Design the first gear of a micro servo's reduction, fixed on the motor's shaft. Heights are from the motor's front face, in mm.

- Shaft: 0.8 diameter, ends at 3.2. A knurl of eight ribs, 0.88 across, lies from 0.75 to 1.75. The motor's nose, 2.2 across, ends at 0.5.
- Mating wheel: 35 teeth, module 0.15, 20 degree pressure angle, profile shift -0.5, addendum 1.15 modules. Centre distance 3.45; face from 2.1 to 2.85; tip radius 2.72.
- Reduction about 3.2 to 1.
- The gear turns in a 3.2 hole in a fixed deck, up to height 1.2.
- Torque 0.32 mN m at stall; up to 35,000 rpm; greased, in damp air.
- 300,000 a year.

A reduction of 3.2 from 35 teeth asks for 11. So few teeth would be undercut at 20 degrees, so I shift the profile by +0.5, which also balances the wheel's -0.5 at 3.45 centres.

The load is small: 0.32 mN m / 0.825 mm = 0.39 N. The sleeve under the teeth is the harder problem, only 0.28 thick. I mould it in nylon, which I expect to fill that better than acetal and which runs well in grease.

The grip comes from a plain hub, 2.1 across and 1.3 high, pressed over the knurl with 0.6 of wall round it. The bore is 0.79, so it is tight on the smooth shaft too. The hub starts 0.1 above the motor's nose and ends 0.2 below the wheel, whose tips reach over it. The teeth run from 1.9 to 3.1 and overlap the wheel's face at both ends. A chamfer starts the bore on the shaft.

The model, in build123d:

```python
"""Motor pinion. The hub's lower end is on z = 0, which is 0.6 above the motor's front face."""

from collections import namedtuple
from math import acos, cos, pi, radians, sin, tan
from build123d import *

LEAD_IN = 0.1
PINION_PRESS = 0.01  # interference of the pinion beside its knurl
Teeth = namedtuple("Teeth", "module count pressure_angle shift addendum")
BACKLASH, FLANK_RUNOUT = 0.1, 0.05  # in modules; below the mate's tip the flank runs out into a full round root
ROOT_ROUND = 0.32  # its depth, as a share of the gap's width
STAGES = [  # pinion and wheel, from the motor on
    (Teeth(0.15, 11, 20, 0.5, 0.95), Teeth(0.15, 35, 20, -0.5, 1.15)),
    (Teeth(0.15, 11, 20, 0.45, 0.95), Teeth(0.15, 44, 20, -0.28, 1.1)),
    (Teeth(0.2, 11, 25, 0.3, 0.95), Teeth(0.2, 31, 25, -0.1, 1.05)),
    (Teeth(0.2, 11, 25, 0.7, 0.8), Teeth(0.2, 30, 25, 0.1, 1.15)),
    (Teeth(0.25, 10, 25, 0.45, 0.85), Teeth(0.25, 23, 25, 0.08, 1.1)),
]
PINION_HUB_D = 2.1
PINION_HUB_H = 1.3
PINION_FACE = 1.2
MOTOR_SHAFT_D = 0.8
BOTTOM = (Align.CENTER, Align.CENTER, Align.MIN)


def polar(r, angle):
    return r * cos(angle), r * sin(angle)


def tip_radius(teeth):
    return teeth.module * (teeth.count / 2 + teeth.shift + teeth.addendum)


def gear_outline(teeth, mate, turn=0):
    """Involute spur teeth; one points along +X, then all are turned by so many degrees."""
    alpha = radians(teeth.pressure_angle)
    pitch = teeth.module * teeth.count / 2
    base, tip, foot = pitch * cos(alpha), tip_radius(teeth), pitch + teeth.module * (teeth.shift - mate.addendum - FLANK_RUNOUT)
    involute = lambda a: tan(a) - a
    half_pitch = (pi / 2 + 2 * teeth.shift * tan(alpha) - BACKLASH / 2) / teeth.count
    half = lambda r: half_pitch + involute(alpha) - involute(acos(min(base / r, 1)))
    start = foot if base - foot < 0.1 * teeth.module else base
    radii = [start + (tip - start) * k / 4 for k in range(5)]
    step = 2 * pi / teeth.count
    root = foot * (1 - ROOT_ROUND * (step - 2 * half(foot)))
    with BuildLine() as tooth:
        for side in (-1, 1):
            Spline([polar(r, side * half(r)) for r in radii])
            if start > foot:
                Line(polar(foot, side * half(foot)), polar(start, side * half(start)))
        ThreePointArc(polar(tip, -half(tip)), (tip, 0), polar(tip, half(tip)))
        ThreePointArc(polar(foot, half(foot)), polar(root, step / 2), polar(foot, step - half(foot)))
    with BuildSketch() as outline:
        make_face([place * edge for place in PolarLocations(0, teeth.count, turn) for edge in tooth.edges()])
    return outline.sketch


def lead_in(x, y, z, d, down=False, size=LEAD_IN):
    """The chamfer at the mouth of a hole that runs up from z, or down."""
    with BuildPart(mode=Mode.PRIVATE) as cone:
        with Locations(Location((x, y, z), (180 * down, 0, 0))):
            Cone(d / 2 + size, d / 2 - size, 2 * size, align=BOTTOM)
    return cone.part


with BuildPart() as pinion:
    Cylinder(PINION_HUB_D / 2, PINION_HUB_H, align=BOTTOM)
    extrude(gear_outline(*STAGES[0]), amount=PINION_HUB_H + PINION_FACE, dir=(0, 0, 1))
    Hole((MOTOR_SHAFT_D - PINION_PRESS) / 2)
    add(lead_in(0, 0, 0, MOTOR_SHAFT_D - PINION_PRESS), mode=Mode.SUBTRACT)

result = pinion.part
```
